A drone's motor pod is clamped on the end of its arm. The pod's base holds the tube from below; this part closes the clamp from above.

Datum: the rotor's axis at the height of the tube's axis, x outward.
- The tube is 30 mm in diameter, enters at x = -100 and ends at x = -47.5 mm.
- Power leads leave the tube's end and turn down into the base. They need room as far as x = -38 mm.
- The base has four tapped M3 holes at x = -90 and -80, y = ±22.2 mm. Its top face there is level with the tube's axis.
- The motor's round housing, 70 mm across and centred on the datum, rises just beyond.
- The rotor lifts up to 117 N.
- Rain must not fall on the leads.

Quantity: 800 a year. Every gram sits at the arm's tip, so keep it light.

Lift tips the pod about the tube's end. The cap, resting on the tube, holds it up at the screws, 37.5 mm further back, with 117 × 47.5 / 37.5 = 148 N, or 37 N a screw. Strength is no issue, so the walls can be thin.

The cap is milled from 6061-T6 and anodised. It reaches from x = -100 to -35.5 mm, 0.5 mm short of the motor housing, and so roofs both the tube and the open space for the leads. The 30.1 mm bed ends in a rounded wall at x = -38 mm. Above the tube 2.4 mm of metal remains, and the outer edges are rounded to 12 mm.

Ears at the screws are 4.6 mm thick. The underside stays 0.4 mm above the base, so the screws squeeze the tube before the cap can touch the base. Eight 2.4 mm wide cuts on each side take out metal beside the tube.

The model, in CadQuery:

```python
"""Pod cap."""

import cadquery as cq

TUBE_SEAT = 30.1
CUTTER_R = 3.3                  # inside corners of milled pieces
M3_CLEAR = 3.4
NECK_X = -100
NECK_W = 38
BED_END = -38
BED_R = 9.525
EAR_XS = (-90, -80)
EAR_Y = 22.2
EAR_OUT = 25.8
FIN_PITCH = 4.2
FIN_GAP = 2.4
CAP_TOP, CAP_GAP, CAP_FRONT, CAP_R, CAP_EAR, CAP_FIN_Y, CAP_FIN_Z = 17.5, 0.4, -35.5, 12, 5, 14.5, 7
CAP_FINS = [-69 + FIN_PITCH * i for i in range(8)]
TAIL_R = 2.5


def mirrored(points):
    """A half outline and its mirror image about the second axis."""
    return [*points, *((-u, v) for u, v in reversed(points))]


def eared_neck(front, height):
    """The neck's plan with the ears of the tube clamp."""
    x0, x1 = EAR_XS[0] - 4, EAR_XS[1] + 4
    neck = (
        cq.Workplane("XY", origin=(NECK_X, 0, 0))
        .box(front - NECK_X, NECK_W, height, centered=(False, True, False))
        .edges("<X and |Z").fillet(TAIL_R)
    )
    ears = (
        cq.Workplane("XY", origin=((x0 + x1) / 2, 0, 0))
        .box(x1 - x0, 2 * EAR_OUT, height, centered=(True, True, False))
        .edges("|Z").fillet(3.4)
    )
    inside_corners = cq.selectors.BoxSelector(
        (x0 - 0.2, -NECK_W / 2 - 0.2, 0), (x1 + 0.2, NECK_W / 2 + 0.2, height)
    )
    return neck.union(ears).edges("|Z").edges(inside_corners).fillet(CUTTER_R)


def tube_bed():
    return (
        cq.Workplane("YZ", origin=(NECK_X - 1, 0, 0))
        .circle(TUBE_SEAT / 2)
        .extrude(BED_END - NECK_X + 1)
        .faces(">X").edges().fillet(BED_R)
    )


EAR_SCREWS = [(x, s * EAR_Y) for x in EAR_XS for s in (1, -1)]

ears, bed = eared_neck(CAP_FRONT, CAP_TOP), tube_bed()

fins = (
    cq.Workplane("XY", origin=(0, 0, CAP_FIN_Z))
    .pushPoints([(x, s * (CAP_FIN_Y + 5)) for x in CAP_FINS for s in (1, -1)])
    .slot2D(10, FIN_GAP, 90)
    .extrude(CAP_TOP)
)
screws = cq.Workplane("XY").pushPoints(EAR_SCREWS).circle(M3_CLEAR / 2).extrude(12, both=True)

cap = (
    cq.Workplane("YZ", origin=(NECK_X - 1, 0, 0))
    .polyline(mirrored([(EAR_OUT + 1, CAP_GAP), (EAR_OUT + 1, CAP_EAR), (NECK_W / 2, CAP_EAR), (NECK_W / 2, CAP_TOP)]))
    .close()
    .extrude(CAP_FRONT - NECK_X + 2)
    .faces(">Z").edges("|X").fillet(CAP_R)
    .intersect(ears)
    .cut(bed)
    .cut(fins)
    .cut(screws)
)

result = cap
```
